- Connects the earth contact in a battery's base to the base's steel tray. The earth path continues upward through the tower in 10 mm² cable.
- Datum: centre of the contact's flat lower end, 12 across; z up, mm.
- The contact takes an M5 screw from below.
- The tray is painted. Its underside is at z = 16. An M4 stud hangs from it at (50, 0) and takes a nut 7 across flats.
- The connector's plastic flange lies between them, against the tray: it reaches to x = 26 and down to z = 12.
- A live copper bar, up to 472 V, runs level with the contact's end. Its nearest edge is at y = -16, and at least 5.5 of air must remain.
- A foam seal against the tray begins at x = 61.75.
- The room is closed, but condensation is possible from -10 to +50 °C.
- 20,000 a year.

The two joints are 50 mm apart and 16 mm different in height, with a plastic flange in between. A stepped copper strip reaches both without crimped ends and cannot swing toward the live bar as a cable could. It is blanked, pierced and folded from 1.21 mm copper, then tinned so that the joint with the steel tray stays sound in damp air. Paint would insulate this joint: the tray's designer is asked to have a patch 10 mm across round the stud masked before the tray is painted, and the strip then covers it.

At 12 mm wide it has 14.5 mm², against 10 mm² in the cable. Beside the hole for the M5 screw 7.9 mm² remain, but there the strip lies flat on the contact, and part of the current enters beyond that neck. Beside the hole for the stud 9.1 mm² remain, and the strip lies just as flat on the tray's bare patch. The width leaves 16 - 6 = 10 mm to the live bar.

The upright part stands at x = 34 mm, 7.4 mm clear of the flange and far enough from the stud for a socket wrench. The upper end stops at x = 57 mm, before the foam. The hole for the M5 screw is 5.5 mm and that for the M4 stud 4.5 mm. Each gives 0.25 mm of play, together 0.5 mm each way along the strip: enough for 0.3 mm of error in its folds and 0.2 mm in the stud's place. Across, the strip can turn on the screw. With 5.5 mm at the stud too, the nut would lap the hole's edge by only 3.5 - 2.75 = 0.75 mm, and by nothing on one side when the play is used up. Round 4.5 mm it laps the edge by 3.5 - 2.25 = 1.25 mm, and still by 1 mm there, so it needs no washer.

The part in build123d (millimetres):

```python
"""Earth strap. From the base's earth contact up to the tray"""

from build123d import *

SHEET = 1.21
CLEAR = {3: 3.4, 4: 4.5, 5: 5.5, 6: 6.6, 8: 9}  # clearance holes by thread
SOCKET_FLANGE = 4
SOCKET_TAIL = 12
EARTH_STRAP_L, EARTH_STRAP_STEP, EARTH_STRAP_W, EARTH_STRAP_END = 50, 34, 12, 7


def holes(d, points, plane=Plane.XY, reach=10):
    """Punches through a sheet that lies on the plane."""
    with BuildPart() as part:
        with BuildSketch(plane):
            with Locations(*points):
                Circle(d / 2)
        extrude(amount=reach, both=True)
    return part.part


def cut(*tools):
    add(tools, mode=Mode.SUBTRACT)


def folded(plane, middle_line, t, length):
    """Bent sheet: its middle line lies in the plane, and it runs half the length to each side."""
    with BuildPart() as part:
        with BuildSketch(plane):
            with BuildLine():
                FilletPolyline(*middle_line, radius=1.5 * t)
            trace(line_width=t)
        extrude(amount=length / 2, both=True)
    return part.part


low, high = -SHEET / 2, SOCKET_FLANGE + SOCKET_TAIL - SHEET / 2
with BuildPart() as part:
    add(folded(Plane.XZ, [(-EARTH_STRAP_END, low), (EARTH_STRAP_STEP, low), (EARTH_STRAP_STEP, high), (EARTH_STRAP_L + EARTH_STRAP_END, high)], SHEET, EARTH_STRAP_W))
    cut(holes(CLEAR[5], [(0, 0)]), holes(CLEAR[4], [(EARTH_STRAP_L, 0)], Plane.XY.offset(high)))

result = part.part
```
